This is one of two hinged arms of locking kitchen tongs, and it nests inside the other. Datum: pivot axis at x 0, y 0; tips to -x, back to +y, mid-plane z 0. Sizes in mm.

- Swings on a 3.0 pin between sides 20.2 apart, round a hinge core 18.3 wide.
- Core and spring bear on a flat inner face at y 10.
- A 1.2 thick lock plate in the mid-plane pushes outward with 30 N on an edge at y 6.4, rear corner at x 11.1.
- A soft pad, x -107 to 9 and 14 wide, is held through 23 holes of 2.4: pairs at z ±5.2 every 10.5 from x 2.5 forward, and one at x -104.5.
- A plastic head is moulded on from x -150 to -219. Its back falls to y 5.9 at x -192.
- Squeeze: 40 N at x -85, 14 N at the tip.
- Dishwasher, no water traps. 300,000 a year.

The moment between thumb and tip is 14 x 134 = 1,880 N mm. A flat 20 x 0.8 mm strip would see 880 MPa, so the arm is a channel about 10 mm deep, which sees about 42 MPa. It is stainless 304, 0.8 mm thick, made in a progressive die.

At 20 mm wide it clears the outer sides by 0.1 mm each and leaves 18.4 mm for the core. The walls deepen into lobes round a 3.1 mm pivot hole. From the lobes almost to the head, the walls' edges roll in by a quarter turn, smooth to the hand and open to water.

The tail turns in as a square lip. It spans the floor's flat width, so it carries the plate's push across to the walls.

In front, the full channel runs 16 mm into the head. Its floor continues as a tongue that bends down 10° with the head's back, has turned-down edges and ends in a hook. Four 1.6 mm holes in the walls let the plastic key through.

CAD program (CadQuery, mm):

```python
"""Inner arm."""

import math
import cadquery as cq

SHEET, CORNER_R = 0.8, 2
BACK, TAIL, HEAD_REAR, TIP = 10.8, 9.5, -150, -219
FLOOR = BACK - SHEET
INNER_W = 20
PIVOT_D = 3.1
FOLD, LOBE_EDGE, WALL_TOP = 2, -4.5, BACK - CORNER_R
ROLL_R, ROLL_ANGLE = 1.6, 90  # the walls' edges turn in from the hand, and stay open to the sponge
ROLL_X = (-143, -136, -31, -27.5)  # the roll runs in, is whole, and runs out
LOBE = [(-25.5, FOLD, 1.5), (-14.5, LOBE_EDGE, 2), (10.3, LOBE_EDGE, 6), (14.9, 4, 7.5), (TAIL, WALL_TOP, 0)]  # corners: x, y, radius
LIP_R, LIP_L = 1.6, 2.8  # the tail's end turns in square, as a beam that carries the lock plate's push across to the walls
ROOT = HEAD_REAR - 16  # the whole channel runs this far into the head, then its floor goes on as the tongue
WALL_IN_HEAD = 2.8  # the walls keep their depth past the key holes
WALL_END = [(ROOT, 4.2, 1), (ROOT + 5, WALL_IN_HEAD, 3), (HEAD_REAR, WALL_IN_HEAD, 0)]
KEY_D, KEY_HOLES = 1.6, [(-155, 6.4), (-158.5, 6.4)]  # the nylon flows through them
CURVE_R, CURVE_ANGLE, RELIEF = 5, 10, 0.3  # the back turns in at one bend, in a relief between the walls and the tongue's skirts
TONGUE_L, SKIRT_ANGLE, SKIRT_L = 22.5, 80, 2  # the tongue's edges round over into the nylon as skirts
HOOK_W, HOOK_ANGLE, HOOK_L = 7, 45, 2.8  # the tongue's end dives into the nylon
GRIP_FROM = -107
STUD_X, STUD_PITCH, STUD_PAIRS, STUD_Z = 2.5, 10.5, 11, 5.2  # a row of studs holds down each edge, clear of the spring's legs
STUDS = [(GRIP_FROM + 2.5, 0), *((STUD_X - k * STUD_PITCH, z) for k in range(STUD_PAIRS) for z in (STUD_Z, -STUD_Z))]
STUD_D = 2.4


def level(y):
    """The plane of an arm at height y, with its sketch in x and -z."""
    return cq.Plane(origin=(0, y, 0), xDir=(1, 0, 0), normal=(0, 1, 0))


def across(x):
    """The cross-section of an arm at x, with its sketch in -z and y."""
    return cq.Plane(origin=(x, 0, 0), xDir=(0, 0, -1), normal=(1, 0, 0))


def polar(length, angle):
    """The step of this length in the direction of an angle."""
    return cq.Vector(length * math.cos(math.radians(angle)), length * math.sin(math.radians(angle)), 0)


def bend(radius, start, angle):
    """The step from end to end of an arc that leaves in the direction start and turns left by an angle."""
    return polar(2 * radius * math.sin(math.radians(angle / 2)), start + angle / 2)


def rounded(corners):
    """A sketch with these corners (x, y, radius)."""
    points = [(x, y) for x, y, _ in corners]
    shape = cq.Sketch().polygon(points + points[:1])
    for x, y, r in corners:
        if r:
            shape.reset().vertices(cq.selectors.NearestToPointSelector((x, y, 0))).fillet(r)
    return shape.reset()


def channel_form(width, foot=-8):
    """The solid that an arm's floor and walls wrap."""
    return (
        cq.Workplane(origin=(ROOT, foot, 0))
        .box(TAIL + 5 - ROOT, BACK - foot, width, centered=(False, False, True))
        .edges("|X and >Y")
        .fillet(CORNER_R)
    )


def tongue_edge(width):
    """One edge of the tongue's flat back: at its root, past the bend, and at the knee."""
    root, flat = cq.Vector(ROOT, BACK, 0), cq.Vector(0, 0, width / 2 - CORNER_R)
    nose = root + polar(RELIEF, 180) + bend(CURVE_R, 180, CURVE_ANGLE)
    knee = nose + polar(TONGUE_L, 180 + CURVE_ANGLE)
    return [root + flat, nose + flat, knee + cq.Vector(0, 0, HOOK_W / 2)]


def tongue(width):
    """The tongue's sheet: the root, the bend, the long straight, the knee and the hook."""
    nose = 180 + CURVE_ANGLE
    hook = nose + HOOK_ANGLE
    half = [*((p.x, p.z) for p in tongue_edge(width)), (TIP, HOOK_W / 2)]
    outline = (
        cq.Workplane(level(0))
        .polyline(half + [(x, -z) for x, z in reversed(half)])
        .close()
        .extrude(BACK)
    )
    return (
        cq.Workplane(origin=(0, 0, -width))
        .moveTo(ROOT, BACK)
        .polarLine(RELIEF, 180)
        .tangentArcPoint(bend(CURVE_R, 180, CURVE_ANGLE))
        .polarLine(TONGUE_L, nose)
        .tangentArcPoint(bend(CORNER_R, nose, HOOK_ANGLE))
        .polarLine(HOOK_L, hook)
        .polarLine(SHEET, hook + 90)
        .polarLine(HOOK_L, hook - 180)
        .tangentArcPoint(bend(CORNER_R - SHEET, nose, HOOK_ANGLE) * -1)
        .polarLine(TONGUE_L, nose - 180)
        .tangentArcPoint(bend(CURVE_R - SHEET, 180, CURVE_ANGLE) * -1)
        .polarLine(RELIEF, 0)
        .close()
        .extrude(2 * width)
        .intersect(outline)
    )


def curl(workplane, radius, angle, leg=0):
    """The section of a bent edge: it starts on +x of the bend's centre, turns clockwise and runs on straight."""
    inside = radius - SHEET
    section = workplane.moveTo(radius, 0).threePointArc(polar(radius, -angle / 2), polar(radius, -angle))
    if leg:
        section = section.polarLine(leg, -90 - angle).polarLine(SHEET, 180 - angle).polarLine(leg, 90 - angle)
    else:
        section = section.polarLine(SHEET, 180 - angle)
    return section.threePointArc(polar(inside, -angle / 2), (inside, 0)).close()


def rolled_edge(width):
    def section(x, angle):
        return curl(cq.Workplane(across(x)).center(width / 2 - ROLL_R, FOLD), ROLL_R, angle)

    edge = section(ROLL_X[1], ROLL_ANGLE).extrude(ROLL_X[2] - ROLL_X[1])
    for start, whole in (ROLL_X[:2], ROLL_X[:1:-1]):
        sections = [section(start + share * (whole - start), ROLL_ANGLE * share).val() for share in (0.1, 0.4, 0.7, 1)]
        edge = edge.union(cq.Workplane(obj=cq.Solid.makeLoft(sections)))
    return edge


def skirt(width):
    """One turned-down edge of the tongue."""
    _, start, end = tongue_edge(width)
    run, down = (end - start).normalized(), polar(1, CURVE_ANGLE - 90)
    plane = cq.Plane(origin=start + run * RELIEF + down * CORNER_R, xDir=down * -1, normal=run)
    return curl(cq.Workplane(plane), CORNER_R, SKIRT_ANGLE, SKIRT_L).extrude((end - start).Length - 2 * RELIEF)


def make_arm(width):
    side = (
        rounded([*WALL_END, (ROLL_X[0], FOLD, 0), *LOBE, (TAIL, BACK, 0), (ROOT, BACK, 0)])
        .circle(PIVOT_D / 2, mode="s")
        .push(KEY_HOLES)
        .circle(KEY_D / 2, mode="s")
        .reset()
    )
    studs = cq.Workplane(level(FLOOR)).pushPoints(STUDS).circle(STUD_D / 2).extrude(SHEET)
    lip_w = width - 2 * CORNER_R
    lip_plane = cq.Plane(origin=(TAIL, BACK - LIP_R, -lip_w / 2), xDir=(0, 1, 0), normal=(0, 0, 1))
    lip = curl(cq.Workplane(lip_plane), LIP_R, 90, LIP_L).extrude(lip_w)
    edge, turned = rolled_edge(width), skirt(width)
    return (
        channel_form(width)
        .faces("|X or <Y")
        .shell(-SHEET)
        .intersect(cq.Workplane(origin=(0, 0, -width)).placeSketch(side).extrude(2 * width))
        .cut(studs)
        .union(lip)
        .union(tongue(width))
        .union(turned)
        .union(turned.mirror("XY"))
        .union(edge)
        .union(edge.mirror("XY"))
    )


result = make_arm(INNER_W)
```
